You'll be designing the underside of the first bag in a wrist fan. The bag lies along a soft forearm and receives the fan's air. All distances are from the centre of the fan's fold line, along the bag.

The upper wall closes the bag all round. It carries the air connection, whose seat is 23 mm across and centred at about 141 mm, beyond the other pouches, which are 86 mm wide and end at 99 mm. The underside rests on a printed pad, 30 mm wide, that runs to about 95 mm and lies 6° off the rim's plane. A polyethylene shoe, 12 × 30 × 2 mm, has to be joined to it at 50 mm. The shoe sits in the pad's pocket and stops the bag sliding outward. Beyond the pad is the air-filled forearm.

No air passes through this side. Working pressure is 1.3 bar, with relief at 1.5 bar. It flexes whenever the wrist moves. Two a year.

This side only has to hold air, lie on its pad and carry the shoe, so it has no holes at all. Polyethylene weave with LDPE film, 0.4 mm thick, seals to the upper wall and also takes the shoe by heat, since both are polyethylene. It is stretched over a pad of its filled shape and trimmed.

The outline follows from the air connection. Its seat ends at about 152 mm, so the wall runs on to 184 mm, which leaves room for the bulge to come down to a 6 mm seam. The inner edge is at 11 mm, and the width is the other pouches' 86 mm. On this length the sides draw in by up to about 9 mm each when the bag fills, and the pad's shape allows for it.

The bulge would rise 14 mm, but it is flattened at 6°, in the plane of the printed pad, so the shoe is welded to a flat.

The model, in CadQuery:

```python
"""Long bag foot, drawn upside down: Z points out of the bag, toward the printed pad. X is the fold line, and Y runs along the bag."""

import cadquery as cq

WALL = 0.4
INSET = 0.6 * WALL  # of a bulge's inside, all round
POUCH_SEAM = 6
WIDTH, REACH, WAIST, NOTCH, NEAR = 86, 184, 10, (4, 4, 2), 17
PRESS, BULGE = 6, 14


def bezier_point(points, t):
    while len(points) > 1:
        points = [a + (b - a) * t for a, b in zip(points, points[1:])]
    return points[0]


def patch(net, along=40, across=24):
    """A smooth face by its rows of control points."""
    net = [[cq.Vector(*p) for p in row] for row in net]
    columns = [[bezier_point(row, j / across) for row in net] for j in range(across + 1)]
    points = [[bezier_point(column, i / along) for column in columns] for i in range(along + 1)]
    return cq.Face.makeSplineApprox(points, tol=1e-3, minDeg=3, maxDeg=8)


def bulge(net):
    """The solid under a net, which runs from its centre line to its right edge, and under its mirror image."""
    right = patch(net)
    sides = [right, right.mirror("YZ")]
    seam = [e for side in sides for e in side.Edges() if abs(e.positionAt(0.5).z) < 1e-3]
    base = cq.Face.makeFromWires(cq.Wire.assembleEdges(seam))
    return cq.Workplane(obj=cq.Solid.makeSolid(cq.Shell.makeShell([*sides, base])))


def filled(net, lift, sink):
    """The room under a wall: a bulge, pressed flat at a plane; sink gives its inside."""
    above = (
        cq.Workplane("XY", origin=(0, 0, -sink))
        .rect(2 * WIDTH, 3 * REACH)
        .extrude(50)
        .rotate((0, 0, 0), (1, 0, 0), PRESS)
    )
    return bulge(net).translate((0, 0, lift)).cut(above)


def pouch_net(grow):
    """Half a pillow on the fold X, reaching along Y: its corners stand out, its edges draw in."""
    half, near, far = WIDTH / 2 - POUCH_SEAM + grow, NEAR - grow, REACH - POUCH_SEAM + grow
    rows = zip((0, 0.03, 0.3, 0.68, 0.95, 1), (0, 0.9, 1.2, 1.15, 0.85, 0), (0, 0.1, 1.2, 1.5, 0.4, 0), (0, 0, 0, 0.2, 1, 1))
    columns = list(zip((0, 0.5, 0.92, 1), (1, 1, 0.66, 0), (*NOTCH, 0)))
    return [
        [(across * (half - waist * WAIST), near + along * (far - near) - edge * notch, high * full * BULGE) for across, full, notch in columns]
        for along, high, waist, edge in rows
    ]


def pouch_seam():
    """The outline of the sheet"""
    net = pouch_net(POUCH_SEAM)
    return (
        cq.Workplane("XY")
        .moveTo(*net[0][0][:2])
        .lineTo(*net[0][-1][:2])
        .bezier([row[-1][:2] for row in net])
        .bezier([p[:2] for p in reversed(net[-1])])
        .mirrorY()
    )


result = (
    pouch_seam()
    .extrude(WALL)
    .union(filled(pouch_net(0), WALL, 0))
    .cut(filled(pouch_net(-INSET), 0, WALL))
)
```
